Seal a connector to the top of its aluminium stand, to IP65, against dust, water jets and some oil, at up to 100 °C.

The connector has a flat flange 50.8 mm square and a round tail of 41.3 mm that drops through a 42.5 mm opening in the stand. Round this opening the stand has a recess 50 mm across and 0.8 mm deep. The flange is drawn down onto the metal outside the recess by four M3 screws on a 39.7 mm square, so the seal is squeezed to exactly the recess's depth and must have room to spread sideways. It is slipped over the tail before the connector goes in. One a motor, 12,000 motors a year.

A flat ring cut from nitrile sheet is enough, because the recess already fixes the squeeze. Sheet 1 mm thick pressed to 0.8 gives 20%.

The bore is 41.9 mm, so the ring slips over the 41.3 mm tail and is centred by it. The outside is 47.9 mm, which makes the ring 3 mm wide and leaves about 1 mm to the recess's edge all round. Its volume is 423 mm³, against about 500 mm³ between tail and recess edge, so the rubber can spread without holding the flange off the metal.

The screws lie outside the recess, so the ring needs no holes.

The model, in build123d:

```python
"""Power gasket."""

from build123d import *

GASKET_T = 1
GASKET_W = 3
POWER_SHELL = (50.8, 39.7, 3.6, 44.45, 27, 41.3)  # size 28, 1 3/4-18 UNS; this barrel is 6.4 longer than the standard's


def gasket(outside, opening, holes=(), hole=0):
    with BuildPart() as sheet:
        with BuildSketch():
            add(outside)
            add(opening, mode=Mode.SUBTRACT)
            if holes:
                with Locations(holes):
                    Circle(hole / 2, mode=Mode.SUBTRACT)
        extrude(amount=GASKET_T)
    return sheet.part


def disc(d):
    with BuildSketch() as sketch:
        Circle(d / 2)
    return sketch.sketch


bore = POWER_SHELL[5] + 0.6

result = gasket(disc(bore + 2 * GASKET_W), disc(bore))
```
